Where a hanger lug of a forestry head meets a rib at a right angle, this piece ties the two plates together in their outer corner, so that a swinging stem doesn't fold the rib against the lug; the lug carries about 24 kN, with shocks from all sides. Both plates run about 80 mm out from the corner. They rise 242 mm above the deck at their outer edges and higher toward the corner, where the rib reaches 332 mm. An M16 bolt in the deck stands 50 mm from the rib's face and 48 mm from the lug's, with a head 28 mm over its corners, and it must be tightened from above; 80 pieces are needed a year.

A tube laid in the corner touches both plates along a line and can be welded to each, which closes the corner into a stiff cell without any fitting. I saw it from S355 tube, 42.4 × 4 mm.

The bolt decides the diameter. With 42.4 mm, the tube's wall is about 18 mm from the bolt's axis, so a slim socket passes down beside it. The next common size, 48.3 mm, would leave 11 mm and cover part of the head.

The length is 160 mm, within the 242 mm that the plates have at their outer edges. The tube starts about 40 mm above the deck and ends about 40 mm below that height, so the seam between plates and deck can still be reached with a torch.

The model, in build123d:

```python
"""Corner tube."""

from build123d import *

CORNER_TUBE = (42.4, 4, 160)


def tube(d, wall, length):
    with BuildPart() as piece:
        with BuildSketch():
            Circle(d / 2)
            if wall:
                Circle(d / 2 - wall, mode=Mode.SUBTRACT)
        extrude(amount=length)
    return piece.part


result = tube(*CORNER_TUBE)
```
